- Hangs under a moving plate and passes a ball screw's thrust into it.
- Datum: the screw's axis, and the face on which the nut's flange seats.
- Nut: body 28 mm across and 47 mm long; flange 48 mm across, cut to 40 mm in height. M5 screws at 45° on a 38 mm circle.
- The plate's underside is 23 mm above the axis. It has four holes for M6, 21 mm either side, at 22 and 40 mm from the flange face.
- A fixed surface runs 32 mm below the axis.
- Thrust: 700 N steady, 2,100 N at peaks, both ways.
- Greased, indoors. 200 a year.

A plain block does it: 56 mm wide, 45 mm high and 48 mm long, bored 28 mm right through. The length covers the nut's body, so the bore guides all of it. The block ends 22 mm below the axis, and so runs 10 mm clear of the fixed surface.

The peak thrust acts 23 mm under the plate and tries to tip the block: 2,100 × 23 = 48 N m. If it tips about its rear edge, the front pair of M6 screws takes some 850 N each, well within their clamping force. Their threads are 14 mm deep, because aluminium needs the length.

6061 keeps the moving mass down. The bore, the flange's seat and its four M5 threads are machined from one side, so the nut sits square. The M6 threads follow from above. The block is then anodised.

The model, in CadQuery:

```python
"""Nut housing. The screw's axis is z, the flange seats on z = 0, and y is up."""

import cadquery as cq

BOTH = (-1, 1)
NUT_HOUSING_L = 48
NUT_HOUSING_ROWS = (22, 40)
PITCH = {5: 0.8, 6: 1}


def tapped(points, m, depth):
    """Blind threads, with the core drill two pitches deeper."""
    thread = points.circle(m / 2).extrude(depth)
    core = points.circle((m - PITCH[m]) / 2).extrude(depth + 2 * PITCH[m])
    return thread.union(core)


NUT_HOUSING_HOLES = [(s * 21, z) for s in BOTH for z in NUT_HOUSING_ROWS]


def make_nut_housing():
    end = cq.Workplane("XY").polarArray(38 / 2, 45, 360, 4)
    back = cq.Workplane("XZ", origin=(0, 23, 0)).pushPoints(NUT_HOUSING_HOLES)
    return (
        cq.Workplane("XY")
        .center(0, 0.5)
        .rect(56, 45)
        .center(0, -0.5)
        .circle(28 / 2)  # bore for the nut's body
        .extrude(NUT_HOUSING_L)
        .cut(tapped(end, 5, 12))
        .cut(tapped(back, 6, 14))
    )


result = make_nut_housing()
```
